An open spring reverb unit lies on the flat metal deck of a console, and knocks on the console must be softened before they reach its springs. Three of these pads hold it, one under its middle and one 70 mm to each side, between the deck and the unit's flat underside, which is 36 mm wide and 216 mm long. An earth lug 0.5 mm thick hangs below that underside, starting 97.5 mm from the middle, and may touch neither pad nor deck. A hand may lean on the unit with 100 N, even at one end, or knock it sideways there with 50 N at a point 21.2 mm above its underside; the unit must come off for replacement without opening the console. Use is indoors, and 1,200 pads are needed a year.

Foam with adhesive on both faces does three jobs here: it isolates, it holds, and it peels off when the unit is changed. A screw or rivet would carry knocks straight past it. The pads are cut from sheet on a steel-rule die, so they have one thickness and 2 mm corner radii.

Each is 48 × 30 mm. Half the length is 24 mm, so an end pad stops 3.5 mm short of the earth lug, and 30 mm stays within the flat underside. At 3 mm thick, the pad holds the lug 2.5 mm off the deck while nobody leans on the unit. The lug hangs outside the end pad and sinks as the foam gives, so a test must show that it still clears the deck with 100 N on that end.

If a hand leans on one end, 108 mm from the middle, it presses 38 mm beyond the end pad's centre. The unit then tips about that pad and pulls on the middle one, so the end pad may take more than the whole load: 100 × 108 / 70 = 154 N, and 154 N / 1,437 mm² = 0.11 MPa on average. The middle pad is pulled with the extra 54 N, or 0.04 MPa. The knock acts 24.2 mm above the deck and tips the unit across its width with 1,210 N·mm. At one end, the nearest pad may take nearly all of it. Its section modulus is 48 × 30² / 6 = 7,200 mm³, so its edge sees 0.17 MPa of pull. A hand on the unit's long edge, 20 mm off centre and level with the middle of an end pad, pulls harder: 100 × 20 / 7,200 − 100 / 1,437 = 0.21 MPa. The foam grade and its adhesive must be tested at all four values.

CAD program (CadQuery, mm):

```python
"""Pad."""

import cadquery as cq

CORNER_R = 2
PAD_L = 48
PAD_W = 30
PAD_T = 3

result = (
    cq.Workplane("XY")
    .box(PAD_L, PAD_W, PAD_T, centered=(True, True, False))
    .edges("|Z")
    .fillet(CORNER_R)
)
```
